- Purpose: covers the back of the thumb's last length on an air-driven therapy glove, and carries the clips of the actuator above it.
- Datum: the cross seam at its rear, on the centre line of its top; distances run toward the tip.
- Rear neighbour: a cloth band 28 mm wide, with a top that is flat for 9 mm and round shoulders. At the seam it is 14 mm high, and its sides reach 3 mm past this piece's lower edge.
- Clip studs of 3 mm diameter come through on the centre line at 6, 26.2 and 35.2 mm. They locate the clips, whose feet need a flat seat.
- A palm-side cloth shell is sewn all round the lower edge. Together they must leave at least 62 mm round the inside at the thumb's joint and 51 mm at the nail.
- The joint bends by up to 55°, and the cloth has to stretch with it.
- Worn on skin, with sweat. 30,000 a year.

The piece must be hollow at the joint, flat at the nail and flat along the top for the clips. A flat cutting cannot do all three, so a blank of 2 mm stretch laminate is eased over a last, and the seam round its edge keeps the shape.

A 9 mm flat runs along the top as the clips' seat. The lower edge rises toward it by 10°, so the height falls from 11 mm at the cross seam to about 5 mm where the round tip begins. The width goes from 28 mm at the seam to 31 at the joint and 29 at the nail. With a palm shell to match, that leaves room for the thumb and its lining.

The tip is a half round of 14.5 mm radius, which sews without a corner. A plain half round has a level top, which turns up by 10° from the seat where the tip begins, 33.5 mm along: at 37 mm, where the front clip's foot ends, the cloth would stand 0.6 mm too high. So the flat is carried on straight over the tip, to about 47 mm, and is true to 0.05 mm under the clip. The lower edge keeps its half round, to match the palm shell. The stud holes are 3.2 mm, punched on the last, since easing would shift holes cut in the flat.

The model, in CadQuery:

```python
"""Thumb tip back.

The origin lies 11 mm under the brief's datum, in the plane of the lower edge.
X runs toward the tip in that plane, at 10 degrees to the top; Z points outward.
"""

import math
import cadquery as cq

CLOTH = 2
SHORT_FOLDS = 20  # of the folds, only the length counts here
ANCHOR_L = 18
STUD_PITCH = 12
TIP_PITCH = 9
STUD_HOLE = 3.2
TIP_STUDS_AT = 1.7
BACK_FLAT = 4.5
UPRIGHT_EDGE = 0.5
THUMB_CAMBER = 11
THUMB_SLOPE = 10
SEAT_PLAY = 0.05  # the plane that carries the seat on over the tip passes so far above the flat, and so cuts the tip alone
THUMB_POCKET = ((0, 14, 15.5), (18, 15.5, 11), (33, 14.5, 7))  # along, half width, depth: 69 round inside at the joint, 57 at the nail


def studs_along():
    """The studs of the thumb's tip back, from its cross seam."""
    tip = ANCHOR_L / 2 + SHORT_FOLDS + TIP_STUDS_AT
    return [STUD_PITCH / 2, tip - TIP_PITCH / 2, tip + TIP_PITCH / 2]


def stud_holes():
    return (
        cq.Workplane("XY")
        .pushPoints([(along, 0) for along in studs_along()])
        .circle(STUD_HOLE / 2)
        .extrude(2 * CLOTH, both=True)
        .rotate((0, 0, 0), (0, 1, 0), THUMB_SLOPE)
        .translate((0, 0, THUMB_CAMBER))
    )


def arch(along, half, high, shoulder, wall=0, sink=0):
    """Half of a section of a digit's shell, less the wall: a flat top, an elliptical shoulder and an upright edge."""
    rise = min(shoulder, high - UPRIGHT_EDGE)
    return (
        cq.Workplane("YZ", origin=(along, 0, 0))
        .moveTo(0, -sink)
        .lineTo(half - wall, -sink)
        .lineTo(half - wall, high - rise)
        .ellipseArc(shoulder - wall, rise - wall, 0, 90)
        .lineTo(0, high - wall)
        .close()
    )


def dome(rows, wall=0, sink=0):
    """A solid through rows (along, half width, height, shoulder), with a round tip that is cut down to the slope of the clips' seat."""
    sections = [arch(*row, wall, sink).val() for row in rows]
    tip = arch(*rows[-1], wall, sink).revolve(90, (0, 0), (0, -1))
    above_seat = (
        cq.Workplane("XY")
        .box(200, 200, 50, centered=(True, True, False))
        .rotate((0, 0, 0), (0, 1, 0), THUMB_SLOPE)
        .translate((0, 0, THUMB_CAMBER - wall + SEAT_PLAY))
    )
    half_body = cq.Workplane(obj=cq.Solid.makeLoft(sections, True)).union(tip)
    return half_body.union(half_body.mirror("XZ")).cut(above_seat)


def make_shell(rows):
    """Cloth that is cut flat with ease, and keeps this shape by the seam round its edge."""
    return dome(rows).cut(dome(rows, CLOTH, CLOTH))


def thumb_rows():
    """The thumb's back: at its cross seam, at its last joint, and where its tip begins."""
    slope = math.tan(math.radians(THUMB_SLOPE))
    return [(along, half, THUMB_CAMBER - along * slope, half - BACK_FLAT) for along, half, _ in THUMB_POCKET]


back = make_shell(thumb_rows()).cut(stud_holes())

result = back
```
